We need a floor panel for a chest, 1,500 a year. Take x from the chest's centreline and y from its front face.

Corner posts fill everything beyond x ±494 at y 0 to 76 and y 388 to 464. Between them, side panels stand at x ±561. The front frame ends at y 19 and the back starts at y 461. The floor should close the case right out to the side panels.

It lies on cross rails at y 19 to 69 and 411 to 461, and on a 50 mm wide beam along x = 0. A partition stands on it, centred on x −10, and brings down 1.7 kN through two 18 mm thick stiles, 57 and 73 mm deep. Screws of 4 mm come up into the partition at y 44 and 436. Another goes down into a centre foot at x 0, y 320, partly under the partition. The right half may also hold 441 N of belongings.

Plywood suits a wide panel fixed to rails front and rear, since it barely swells, and a router can cut the outline and holes in one go.

At 9 mm thick, a loaded half sags about 1.3 mm across the 342 mm between the cross rails. The partition's 1.7 kN bears on about 2,340 mm², or 0.7 MPa, directly above the rails and the beam.

The outline is a cross: 985 mm wide between the posts and 1,119 mm wide between the side panels. It keeps 1.5 mm clear of both, so the case's ends close round it without fitting. The four inside corners have a 5 mm radius for the cutter. They still clear the posts, provided the posts' corners are eased.

All three screw holes are 4.5 mm. The one for the centre foot is countersunk from above, because the partition covers part of the screw's head.

CAD program (FreeCAD, mm):

```python
"""Floor. It reaches between the posts to the side panels"""

import FreeCAD as App
import Part
from FreeCAD import Vector

CASE_W, CASE_D = 1140, 464
POST, FRAME_T, STILE_W = 76, 19, 38
FOOT_Y = 320
STRETCHER_W = 50
SIDE_T = 9
FLOOR_T = 9
PARTITION_T = 18
BACK_T = 3
FIT, PLAY, NOTCH_R = 0.2, 1.5, 5  # glued joints, loose panels, routed corners
CLEAR = 4.5
WOOD_HEAD = 8
INNER_X = CASE_W / 2 - POST
PANEL_W = CASE_D - 2 * POST
REAR_Y, BACK_Y = CASE_D - POST, CASE_D - BACK_T
PARTITION_X = (PARTITION_T - STILE_W) / 2
STRETCHER_YS = (FRAME_T + STRETCHER_W / 2, BACK_Y - STRETCHER_W / 2)

near, far = INNER_X - PLAY, CASE_W / 2 - SIDE_T - PLAY
between_posts = Part.makeBox(
    2 * far, PANEL_W - 2 * PLAY, FLOOR_T, Vector(-far, POST + PLAY, 0)
)
floor = Part.makeBox(2 * near, BACK_Y - FRAME_T, FLOOR_T, Vector(-near, FRAME_T, 0))
floor = floor.fuse(between_posts).removeSplitter()

notch_edges = []
for edge in floor.Edges:
    c = edge.CenterOfMass
    if abs(c.x) < near + FIT and POST < c.y < REAR_Y and FIT < c.z < FLOOR_T - FIT:
        notch_edges.append(edge)
floor = floor.makeFillet(NOTCH_R, notch_edges)

holes = [
    Part.makeCylinder(CLEAR / 2, FLOOR_T + 2, Vector(x, y, -1))
    for x, y in [(PARTITION_X, y) for y in STRETCHER_YS] + [(0, FOOT_Y)]
]
head = Part.makeCone(
    WOOD_HEAD / 2, 0, WOOD_HEAD / 2, Vector(0, FOOT_Y, FLOOR_T), Vector(0, 0, -1)
)
for tool in holes + [head]:
    floor = floor.cut(tool)

result = floor
Part.show(result)
```
